This part is the moving barrel of a chair's backrest hinge. Datum: the hinge axis, x = 0 in the middle.

- It carries two back bars, 25 mm wide, at x = ±77. Their front faces lie 15 mm behind the axis.
- Inside it runs a 25 mm axle with 5 mm cross holes at x = -40, 0 and 40. The two must move as one.
- At x = +92 it holds a toothed locking ring: 31 mm collar, 10 mm long knurled spigot of 25.68 mm.
- A fixed knuckle's face stands at x = -92. To free the teeth, the barrel slides 2 mm toward it.
- A sheet-metal top lies 16 mm below the axis.
- Load: 90 N m of lean, passed to the ring, and 2.8 kN of axial pull from the axle.
- The ring goes in last, once the bars are on.
- 500 a year.

All the lean leaves through one end, so the barrel is a torsion tube with an accurate seat there. Drawn S355 tube, 30 mm outside with a 2.5 mm wall, is a stock size. Bored from 25 to 25.4 mm, it suits the back bars, clears the sheet below by 1 mm and slips over the axle.

It runs from x = -89.7 to +92. The 2.3 mm gap at the left lets the teeth part by 2 mm.

The ring's seat is 25.6 mm across and 10.5 mm deep, with a lead-in for the press fit. Both the seat and the 25.4 mm bore are cut after the bars are welded, because welding pulls the tube out of round. The seat then has 0.3 mm a side to clean up; a tube drawn to 25.4 mm would leave it only 0.1 mm. The wall there is 2.2 mm, and 90 N m gives about 36 MPa of shear.

Three 5 mm holes take spring pins into the axle. They pierce the rear wall only, so the front stays closed.

The part in FreeCAD (millimetres):

```python
"""Hinge tube. The hinge axis, x in the brief, lies along z here; x here points to the rear."""

import FreeCAD as App
import Part
from FreeCAD import Vector

HINGE_D = 30
HINGE_BORE = 25.4
HINGE_HALF = 92
HINGE_GAP = 2.3
LOCK_RING_SEAT = (25.6, 10.5)
HINGE_PIN_X = (-40, 0, 40)
SPRING_PIN_D = 5
LEAD_IN = 0.5  # at the mouths of press and close fits
X = Vector(1, 0, 0)
Z = Vector(0, 0, 1)


def bore(piece, d, point, along, depth):
    """Cuts a round hole from point into the piece that is being built."""
    return piece.cut(Part.makeCylinder(d / 2, depth, point, along))


def lead_in(piece, d, point, along):
    """Chamfers the mouth of a round hole."""
    return piece.cut(Part.makeCone(d / 2 + LEAD_IN, d / 2 - LEAD_IN, 2 * LEAD_IN, point, along))


def round_tube(d, wall, start, end):
    outside = Part.makeCylinder(d / 2, end - start, Vector(0, 0, start))
    return bore(outside, d - 2 * wall, Vector(0, 0, start), Z, end - start)


def ring_seat(piece, z):
    """Cuts the seat of a lock ring into a tube's upper end."""
    piece = bore(piece, LOCK_RING_SEAT[0], Vector(0, 0, z), -Z, LOCK_RING_SEAT[1])
    return lead_in(piece, LOCK_RING_SEAT[0], Vector(0, 0, z), -Z)


tube = round_tube(HINGE_D, (HINGE_D - HINGE_BORE) / 2, HINGE_GAP - HINGE_HALF, HINGE_HALF)
tube = ring_seat(tube, HINGE_HALF)
for x in HINGE_PIN_X:
    tube = bore(tube, SPRING_PIN_D, Vector(0, 0, x), X, HINGE_D)

result = tube
Part.show(result)
```
